Under a rocking seat, this hand knob carries the foot of the tilt spring and sets its preload, two turns either way from the middle. Measured down from the seat plate's top, an M10 × 70 bolt that can't turn is threaded from 44 to 70 mm, a self-locking nut 16 mm across flats is fixed on it from 58.4 mm to its end as the slack stop, and the spring's foot lies at 73.5 mm at the middle setting, on a loose washer 30 mm inside, 47 mm outside and 1 mm thick. The spring is 48.5 mm outside and 35.5 mm inside and pushes with up to 1,400 N; 20,000 knobs a year are needed, and a socket spanner must reach the stop nut from below.

The spring's foot lies below the bolt's end, so the knob's own thread has to be higher up, inside the spring. A hollow tower rises from the knob's floor to 35 mm, 29.7 mm across at its foot, and centres the washer.

A standard M10 steel nut is moulded into the tower with 4 mm of plastic above it, which presses down on the nut. Its top lies 3 mm below the thread's upper end at the middle setting. Two turns at 1.5 mm pitch use that up, so the thread's end limits the preload.

Below the nut, a 24.5 mm well takes the stop nut and a socket spanner. The tower's wall carries 1,400 N over about 190 mm², or 7 MPa, and the 3.5 mm floor bends at roughly 45 MPa. PA6-GF30 suits both.

The 58 mm rim has ten flutes for the fingers and surrounds the spring's foot. Walls of mostly 2 to 4 mm, thicker round the nut, and draft keep it mouldable.

CAD program (OpenSCAD, mm):

```openscad
// Tension knob. z = 0 is its underside, 78 mm below the seat plate's top at the middle setting, and z points up.

$fn = 96;
eps = 0.01;

PLATE_T = 4;
BOLT_L = 70;
BOLT_THREAD = 26;
BOLT_PITCH = 1.5;
TENSION_TURNS = 2;
BRIDGE_T = 2.5;
SPRING_L = 67;
THRUST_T = 1;
KNOB_D = 58;
KNOB_H = 16;
KNOB_FLOOR = 3.5;
KNOB_WELL = 24.5;
NUT_H = 8.4;
KNOB_Z = -PLATE_T - BRIDGE_T - SPRING_L - THRUST_T - KNOB_FLOOR;
NUT_SEAT = BOLT_THREAD - BOLT_L - KNOB_Z - TENSION_TURNS * BOLT_PITCH;  // at full tension the nut is at the thread's end, so that the spring never goes solid

well = KNOB_WELL / 2;
under = NUT_SEAT - NUT_H;

// A solid of revolution about z, from [radius, height] corners.
module turned(points) {
    rotate_extrude($fn = 192) polygon(points);
}

module fluted_cup(d, height, floor, flutes) {
    fillet = 2;
    lean = atan(0.5 / height);  // of the outer wall
    fillet_x = d / 2 - 0.5 - fillet * (1 - sin(lean)) / cos(lean);
    steps = 24;

    difference() {
        turned(concat(
            [[0, 0]],
            [for (i = [0 : steps])
                let (a = -90 + (90 - lean) * i / steps)
                [fillet_x + fillet * cos(a), fillet + fillet * sin(a)]],
            [[d / 2, height], [d / 2 - 3.8, height], [d / 2 - 4.2, floor], [0, floor]]
        ));
        for (i = [0 : flutes - 1])
            rotate([0, 0, (i + 0.5) * 360 / flutes])
                translate([d / 2 + 4, 0, -eps])
                    cylinder(h = height + 2 * eps, r1 = 6.2, r2 = 5.7);
    }
}

module hexagon(across, height) {
    cylinder(h = height, d = across / cos(30), $fn = 6);
}

difference() {
    union() {
        fluted_cup(KNOB_D, KNOB_H, KNOB_FLOOR, 10);
        turned([[0, 2], [well + 2.6, 2], [well + 2.2, under + 2.5], [well - 0.5, NUT_SEAT + 4], [0, NUT_SEAT + 4]]);
    }

    // room for the stop nut and its socket spanner
    turned([[0, -eps], [well + 0.2, -eps], [well + 0.2, 0], [well, under], [0, under]]);

    // ISO 4032 M10
    translate([0, 0, under - eps]) hexagon(16, NUT_H + eps);

    // bore
    cylinder(h = NUT_SEAT + 5, r = 5.3);
}
```
